A lithium cell, 18.5 mm in diameter and 50.5 mm long, keeps a robot's position memory alive, and this part holds it against the inside of a flat cover in the robot's base. The cell lies on a foam strip that should be pressed from 5 mm to about 3.2 mm. The cover has two 3.4 mm holes for M3 screws, 35 mm apart, one on each side of the cell; the screws go in from outside while the cover is off the base, and nobody should have to hold a loose nut behind it. With the cover, the part must pass through a window 48 mm high, measured along the line of the holes. The base stands still, the cell is changed yearly, and 1,000 parts are needed a year.

A hat-shaped strap does the job in one piece: two feet on the cover and a crown over the cell. It is laser-cut from 1.5 mm DC01 sheet and bent with a 1.5 mm inner radius, then tumbled and zinc-plated.

The crown is 19.5 mm wide inside, so the cell drops in with 0.5 mm on each side. It stands 21.7 mm above the cover, which is the cell's 18.5 mm plus 3.2 mm of pressed foam. The foam keeps the cell from rattling without tight tolerances on the bends. A width of 24 mm covers about half the cell's length and leaves both ends free for the leads.

The feet have 4.2 mm holes, 35 mm apart, for self-clinching M3 nuts, so the screws need no loose nut. Overall length is 46 mm, which passes the 48 mm window.

The model, in CadQuery:

```python
"""Cell clamp."""

import cadquery as cq

CELL_D = 18.5
CELL_CLAMP_THICK = 1.5
CELL_SCREWS = 35
CELL_LIFT = 3.2

CLINCH_D = 4.2  # shank of self-clinching nuts and standoffs M3


def strap(long, wide, thick, crown, rise, span, hole):
    """A hat-shaped strap along x: its feet stand on z = 0, and its crown is 'rise' higher. 'crown' is measured over the middle of its legs."""
    t, inner, outer = thick, (crown - thick) / 2, (crown + thick) / 2
    return (
        cq.Workplane("XZ")
        .moveTo(0, rise)
        .lineTo(inner - t, rise)
        .tangentArcPoint((inner, rise - t), relative=False)
        .lineTo(inner, 2 * t)
        .tangentArcPoint((inner + 2 * t, 0), relative=False)
        .lineTo(long / 2, 0)
        .lineTo(long / 2, t)
        .lineTo(outer + t, t)
        .tangentArcPoint((outer, 2 * t), relative=False)
        .lineTo(outer, rise - t)
        .tangentArcPoint((outer - 2 * t, rise + t), relative=False)
        .lineTo(0, rise + t)
        .mirrorY()
        .extrude(wide / 2, both=True)
        .copyWorkplane(cq.Workplane("XY", origin=(0, 0, t)))
        .pushPoints([(-span / 2, 0), (span / 2, 0)])
        .hole(hole, t)
    )


result = strap(
    long=CELL_SCREWS + 11,
    wide=24,
    thick=CELL_CLAMP_THICK,
    crown=CELL_D + CELL_CLAMP_THICK + 1,
    rise=CELL_D + CELL_LIFT,
    span=CELL_SCREWS,
    hole=CLINCH_D,
)
```
